- A drive nut pushes a moving gantry through a hanging plate. This part joins that plate to the gantry's end.
- Datum: the gantry's end face and the underside of a horizontal table welded to it.
- The hanging plate's near face is 210 mm from the end face.
- A fixed screw guard passes 210 mm below the table and must not be touched.
- Two of these parts stand upright, 55 mm to either side of the nut's middle.
- The push runs level, square to their faces, 310 mm below the table. It is 5.4 kN in steady running and 13.6 kN at peak, in both directions.
- 80 a year are required.

The push acts well below the table, so it tries to tip the hanging plate. The pair resists with one part loaded upward and the other downward: 13.6 x 310 / 110 = 38 kN each at peak. Each part is thus a short cantilever, 210 mm long, and needs height.

I make it 190 mm high, which leaves 20 mm above the guard. At 15 mm thick, its section modulus is 15 x 190² / 6 = 90,000 mm³. The peak stress at the gantry's end is 38,000 x 210 / 90,000 = 89 MPa, without counting help from the table. In steady running it is about 35 MPa, which suits a welded joint that reverses.

The part is a plain rectangle, laser-cut from S235. Three of its edges are welded: to the end face, the hanging plate and the table. The table takes the sideways push that a single upright plate would resist poorly. It is painted with the gantry.

The model, in CadQuery:

```python
"""Gusset, drawn lying flat: x runs out from the gantry's end face, y points up with 0 at the table's underside, and z runs through the thickness."""

import cadquery as cq

BEAM_X = 50
BEAM_L = 2510
BEAM_END_T = 20
BEAM_END_X = BEAM_X + BEAM_L
TABLE_X = BEAM_END_X + BEAM_END_T
HANGER_X = 2790

result = (
    cq.Workplane("XY", origin=(0, -190, 0))
    .box(HANGER_X - TABLE_X, 190, 15, centered=False)
)
```
